This plate closes the front of a gas-filled hull (0.8 bar) that works in sewage, and carries a turning module. Sixty a year.

Datum: the body's axis on the plate's rear face; y across, z up.

- Behind: hull and cover, 70 mm wide, from z = -58 to an arc of 64 mm radius. Their room is 46 mm wide. Two M4 screws at 45 degrees draw the cover down and forward, meeting the face at y = ±29.3, z = 39. Hull and cover part at z = 20, and the cord between them meets the plate at y = ±25.2. The hull has M5 threads for the plate at (±19, ±8) and (±11, -43), and holes for 5 mm dowels at (±24, -32).
- In front: the module's housing seats 19 mm ahead, on four M5 screws at (±24, 49) and (±20, -51). Two 4 mm dowels stand out of it at (±27, -38).
- A gear 61.5 mm across turns on the axis; its rear end is 9.5 mm ahead of the datum. Its pinion runs at z = 37.5 on a 12 mm journal.
- The pinion's motor hangs behind: pilot 22 x 2 mm, six M3 threads on a 31 mm circle.
- Cables pass through a 20 mm bore on the axis.

Loads: 200 N m of bending and 70 N m of roll torque.

Sewage outside and threads that are used again suggest 316 stainless, milled from a block. The seats of motor and pinion bush are cut in one holding, so they share an axis.

The 19 mm depth is split: a 10 mm pocket for the gears in front, a 9 mm wall behind. The pocket is 62.4 mm wide round the gear, 0.45 mm clear. Round the pinion it is 39 mm wide, because the six countersunk motor screws go in there. The wall holds a 14 mm bush seat and the 22 mm pilot; the hole for cables is 24 mm.

The module's M5 threads are blind, so they don't leak. With about 100 mm between upper and lower screws, 200 N m pulls a pair with 2,000 N, or 70 MPa in each thread. The module turns, so the bending comes sideways too. There the screws are only 44 mm apart on average, which makes 4,500 N on a pair, or 160 MPa in each. Stainless screws of class 70 yield at 450 MPa, so they hold. Dowels take the roll torque.

Both faces have a groove, 2 x 1.2 mm, for 1.5 mm cord. The slanted M4 holes start on small spot faces, so that the drill doesn't wander.

The model, in build123d:

```python
"""Front plate. x runs to the rear; the brief's datum, on the rear face, is at x = -211, and the front face at x = -230."""

import math
from dataclasses import dataclass, replace
from build123d import *

CH = -0.5                      # lead-in chamfer; in an outline a negative corner is a chamfer, a positive one a radius
TIGHT = 0.02
SLIP = 0.03
GROOVE_W = 2
GROOVE_H = 1.2
SEAL_LAND = 2.2
PITCH = {2: 0.4, 3: 0.5, 4: 0.7, 5: 0.8, 6: 1, 8: 1.25}
CLEARANCE = {2: 2.4, 3: 3.4, 4: 4.5, 5: 5.5, 6: 6.6, 8: 9}
COUNTERBORE = {3: 6, 4: 7.6, 5: 9.5, 6: 11, 8: 14}
X = Vector(1, 0, 0)
Y = Vector(0, 1, 0)
BOTH = (-1, 1)
ROLL_ANGLE, ARM_ANGLE, HEAD_LEAN = 31, 15.5, 2
BODY_D = 128
BODY_X = 211
NARROW = 35
BELLY = -58
ROOM = 23
AXLE_Z = -17
PLATE_X = -230
ROLL_M = 1.25
ROLL_GEAR = 48
ROLL_PINION = 12
ROLL_MOTOR_Z = ROLL_M * (ROLL_GEAR + ROLL_PINION) / 2
ROLL_POCKET_X = -220
LIFT_AT = (-365, -37)
ARM_L = 255
MODULE = 2
BIG = 44
SMALL = 20
DROP, SWING = MODULE * (BIG + SMALL), 3 * MODULE * SMALL
SWING_ANGLE = 31
WHEEL_D = 104
AXIS_Z = WHEEL_D / 2 + SWING * math.cos(math.radians(SWING_ANGLE)) + DROP - AXLE_Z


def sin(degrees):
    return math.sin(math.radians(degrees))


def cos(degrees):
    return math.cos(math.radians(degrees))


def polar(r, degrees, about=(0, 0)):
    return about[0] + r * cos(degrees), about[1] + r * sin(degrees)


def circle_of(r, count, first=0, about=(0, 0)):
    return [polar(r, first + 360 * k / count, about) for k in range(count)]


def outline(points):
    """A closed sketch through (u, v) or (u, v, corner)."""
    corners = []
    for k, point in enumerate(points):
        here, size = Vector(point[:2]), point[2] if len(point) > 2 else 0
        back, on = ((Vector(points[(k + n) % len(points)][:2]) - here).normalized() for n in BOTH)
        half = back.get_angle(on) / 2
        leg = size * cos(half) / sin(half) if size > 0 else -size
        crown = here + (back + on).normalized() * (size / sin(half) - size) if size > 0 else None
        corners.append((here + back * leg, crown, here + on * leg))
    edges = []
    for (start, crown, end), following in zip(corners, corners[1:] + corners[:1]):
        if (end - start).length > 1e-6:
            edges.append(Edge.make_three_point_arc(start, crown, end) if crown is not None else Edge.make_line(start, end))
        if (following[0] - end).length > 1e-6:
            edges.append(Edge.make_line(end, following[0]))
    face = Face(Wire(edges))
    return face if face.normal_at().Z > 0 else -face


def upright(points):
    """An outline from its half at +u, mirrored."""
    return outline(points + [(-u, v, *corner) for u, v, *corner in reversed(points)])


def rect(u0, u1, v0, v1, corner=0):
    return outline([(u0, v0, corner), (u1, v0, corner), (u1, v1, corner), (u0, v1, corner)])


def disc(d, at=(0, 0)):
    return Face(Wire.make_circle(d / 2, Plane((*at, 0))))


def belt(a, da, b, db=None):
    """Two circles and their tangents; a slot if they are alike."""
    db = db or da
    way = math.degrees(math.atan2(b[1] - a[1], b[0] - a[0]))
    spread = math.degrees(math.acos((da - db) / 2 / math.dist(a, b)))
    far = [polar(db / 2, way + turn, b) for turn in (-spread, 0, spread)]
    near = [polar(da / 2, way + turn, a) for turn in (spread, 180, -spread)]
    return Face(Wire([Edge.make_three_point_arc(*far), Edge.make_line(far[2], near[0]),
                      Edge.make_three_point_arc(*near), Edge.make_line(near[2], far[0])]))


def grown(sketch, by):
    return Face(sketch.outer_wire().offset_2d(by))


def across(axis, at):
    """The sketch plane across an axis: (y, z) for X, (x, z) for Y, (x, y) for Z."""
    return Plane(axis * at, x_dir=Y if axis == X else X, z_dir=-Y if axis == Y else axis)


def pad(sketch, axis, start, end, mode=Mode.ADD):
    faces = sketch if isinstance(sketch, list) else sketch.faces()
    extrude([across(axis, start) * face for face in faces], end - start, dir=axis, mode=mode)


def pocket(sketch, axis, start, end):
    pad(sketch, axis, start, end, Mode.SUBTRACT)


def cord_groove(path, axis, face, inward):
    pocket(grown(path, GROOVE_W / 2) - grown(path, -GROOVE_W / 2), axis, face, face + inward * GROOVE_H)


def half_section(profile, way, through):
    radial = Y if abs(way.X) > 0.9 else X - way * way.X
    return Plane(through, x_dir=radial, z_dir=radial.cross(way)) * outline([(d / 2, *rest) for d, *rest in profile])


def holes(points, way, profile):
    """Holes of one profile of (diameter, depth), sunk along a way."""
    closed = [(0, profile[0][1]), *profile] + ([(0, profile[-1][1])] if profile[-1][0] else [])
    add([Solid.revolve(half_section(closed, way, at), 360, Axis(at, way)) for at in points], mode=Mode.SUBTRACT)


def point(d, depth):
    """The end of a hole that a 140 degree drill leaves."""
    return [(d, depth), (0, depth + d / 2 * sin(20) / cos(20))]


def drill(points, way, d, depth, blind=False):
    holes(points, way, [(d, 0)] + (point(d, depth) if blind else [(d, depth)]))


def tap(points, way, d, depth, pitch=None):
    pitch = pitch or PITCH[d]
    core = round(d - pitch, 1)
    holes(points, way, [(d, 0), (d, depth), (core, depth), *point(core, depth + 2 * pitch)])


def ream(points, way, d, depth):
    holes(points, way, [(d, 0), (d, depth), (round(d) - 0.2, depth), *point(round(d) - 0.2, depth + 0.5)])


def seat(points, way, d, depth, through=False):
    """A bored seat with its lead-in."""
    holes(points, way, [(d - 2 * CH, 0), (d, -CH)] + ([(d, depth + CH), (d - 2 * CH, depth)] if through else [(d, depth)]))


@dataclass
class Screws:
    """Like screws: where their heads bear, the way of their shanks, and how thick the work is that they clamp."""
    kind: str
    d: int
    length: int
    grip: float
    way: Vector
    points: list
    sealed: bool = False       # on a sealing ring

    @property
    def name(self):
        return f"{self.kind} screw M{self.d}x{self.length}"

    @property
    def mouths(self):
        return [Vector(at) + self.way * self.grip for at in self.points]

    @property
    def tap_depth(self):
        return math.ceil(2 * (self.length - self.grip + 1.5 * PITCH[self.d])) / 2

    def clear(self, sunk=0):
        wide, head = CLEARANCE[self.d], 2.24 * self.d
        mouth = [(COUNTERBORE[self.d], -sunk), (COUNTERBORE[self.d], 0), (wide, 0)] if sunk else [(wide, 0)]
        holes(self.points, self.way, ([(head, 0), (wide, (head - wide) / 2)] if self.kind == "Countersunk" else mouth) + [(wide, self.grip)])

    def tap(self):
        tap(self.mouths, self.way, self.d, self.tap_depth)

    def tap_through(self, depth):
        drill(self.mouths, self.way, self.d, depth)

    def threads(self, depth, frame=Location()):
        """The tapped holes of a bought unit that is drawn in that frame."""
        ends = [[tuple((frame.inverse() * Pos(at + self.way * deep)).position) for deep in (0, depth)] for at in self.mouths]
        return [{"male": False, "d": self.d, "pitch": PITCH[self.d], "from": a, "to": b} for a, b in ends]


@dataclass
class Dowels:
    """Dowels across a parting face: pressed in behind it, a slip fit ahead of it."""
    d: int
    length: int
    way: Vector
    points: list
    hardened: bool = False

    def press(self):
        ream(self.points, -self.way, self.d - TIGHT, self.length / 2)

    def slip(self):
        ream(self.points, self.way, self.d + SLIP, self.length / 2 + 0.5)


SLANT = Vector(-cos(45), 0, -sin(45))
COVER_DRAW_SCREWS = Screws("Countersunk", 4, 25, 15, SLANT, [Vector(-BODY_X, y * 29.3, 39) - SLANT * 15 for y in BOTH])
DRAW_SPOT, SPOT_DEPTH, SPOT_OUT = 5, 3, (0.3, 1.3)                                                                      # their spot faces in the plate, set out from its cord
PLATE_SCREWS = Screws("Countersunk", 5, 20, 9, X, [(ROLL_POCKET_X, y * 19, z * 8) for y in BOTH for z in BOTH])
PLATE_LOW_SCREWS = Screws("Cap", 5, 20, 12, X, [(-BODY_X - 12, y * 11, -43) for y in BOTH])
PLATE_DOWELS = Dowels(5, 12, X, [(-BODY_X, y * 24, -32) for y in BOTH])
ROLL_MOTOR_SCREWS = Screws("Countersunk", 3, 16, 9, X, [(ROLL_POCKET_X, *at) for at in circle_of(15.5, 6, 0, (0, ROLL_MOTOR_Z))])
ROLL_SCREWS = Screws("Cap", 5, 35, 26, X, [(PLATE_X - 26, side * y, z) for y, z in ((24, 49), (20, -51)) for side in BOTH])
ROLL_DOWELS = Dowels(4, 12, X, [(PLATE_X, y * 27, -38) for y in BOTH])
BODY = Pos(0, 0, AXIS_Z)
ROLL = BODY * Rot(ROLL_ANGLE, 0, 0)
ARM = ROLL * Pos(LIFT_AT[0], 0, LIFT_AT[1]) * Rot(0, ARM_ANGLE, 0)
HEAD = ARM * Pos(-ARM_L, 0, 0) * Rot(0, HEAD_LEAN - ARM_ANGLE, 0)


def body_section():
    return (disc(BODY_D) & rect(-NARROW, NARROW, BELLY, BODY_D)).face()


def roll_seal_path():
    return belt((0, 0), 66.2, (0, ROLL_MOTOR_Z), 44)


def roll_gear_room(pinion):
    return belt((0, 0), 62.4, (0, ROLL_MOTOR_Z), pinion)


def plate_seal_path():
    """The cord between hull and cover ends at its sides, where sealant joins the two; the low screws and the dowels lie outside it."""
    return upright([(ROOM + SEAL_LAND, -17, 4), (ROOM + SEAL_LAND, 53, 5), (10, 61.6, 20)])


def square_plate():
    """The front plate as it goes onto the angle plate."""
    with BuildPart() as plate:
        pad(body_section(), X, PLATE_X, -BODY_X)
        pocket(roll_gear_room(39), X, PLATE_X, ROLL_POCKET_X)
        cord_groove(roll_seal_path(), X, PLATE_X, 1)
        cord_groove(plate_seal_path(), X, -BODY_X, -1)
        seat([(-BODY_X, 0, ROLL_MOTOR_Z)], -X, 22, 2.5)
        seat([(ROLL_POCKET_X, 0, ROLL_MOTOR_Z)], X, 14, -BODY_X - ROLL_POCKET_X)
        seat([(-BODY_X, 0, 0)], -X, 24, -BODY_X - ROLL_POCKET_X, through=True)
        ROLL_MOTOR_SCREWS.clear()
        PLATE_SCREWS.clear()
        PLATE_LOW_SCREWS.clear(sunk=7)
        ROLL_SCREWS.tap()
        ROLL_DOWELS.slip()
        PLATE_DOWELS.press()
    return plate.part


PLATE_DRAW_SCREWS = replace(COVER_DRAW_SCREWS, grip=COVER_DRAW_SCREWS.grip + SPOT_DEPTH)


def head(*points):
    return "head", HEAD, *points


spot_face = belt((SPOT_OUT[0], 0), DRAW_SPOT, (SPOT_OUT[1], 0))
with BuildPart() as plate:
    add(square_plate())
    for side, mouth in zip(BOTH, PLATE_DRAW_SCREWS.mouths):
        extrude(Plane(mouth, x_dir=Y * side, z_dir=-SLANT) * spot_face, 2 * DRAW_SPOT, mode=Mode.SUBTRACT)
    PLATE_DRAW_SCREWS.tap()

result = plate.part
```
